- Lines the slot through which a lid's gas spring passes the deck of a benchtop machine. Hands and the spring's paint must not meet the cut sheet.
- Deck: 1.52 mm steel, slot 68 x 25 mm with round ends.
- Gas spring: a 15 mm tube on the slot's long centreline. As the lid opens it moves along the slot, from 24 mm on one side of the middle to 21 on the other, and its lean grows from 6 to 16 degrees. Near the shut end only its 5 mm neck is in the slot.
- The tube should never rub.
- The shut lid lies 10 mm above the deck.
- Fitted by hand from above; wiped with ethanol; 600 a year.

The edge needs a soft cover that leaves nearly all of the slot open. I make it a moulded EPDM ring with a groove for the sheet.

On top a flange of 76 x 33 mm hides the cut edge by 4 mm all round. It is 3 mm high, well under the lid, with a rounded rim. The neck fills the slot. Below, a lip 2 mm high stands out 0.8 mm, enough to hold and small enough to press through.

The opening is 63.5 x 20.5 mm, so the wall in the slot is 2.25 mm. The tube has 2.75 mm free on each side. At the far end, leaning 16 degrees, it still clears the rubber by about 2 mm. At the shut end a full 15 mm tube would just touch, but only the thin neck is there.

The slot stays open, so the ring protects but doesn't seal.

The part in CadQuery (millimetres):

```python
"""Strut grommet."""

import cadquery as cq

SHEET = 1.52
SLOT_L = 68
SLOT_W = 25

grommet = (
    cq.Workplane("XY")
    .slot2D(SLOT_L + 8, SLOT_W + 8, 90)
    .extrude(3)
    .faces(">Z")
    .edges()
    .fillet(2.5)
)
neck = cq.Workplane("XY").slot2D(SLOT_L, SLOT_W, 90).extrude(-SHEET)
lip = (
    cq.Workplane("XY", origin=(0, 0, -SHEET))
    .slot2D(SLOT_L + 1.6, SLOT_W + 1.6, 90)
    .extrude(-2)
)
opening = (
    cq.Workplane("XY")
    .slot2D(SLOT_L - 4.5, SLOT_W - 4.5, 90)
    .extrude(4, both=True)
)

result = grommet.union(neck).union(lip).cut(opening)
```
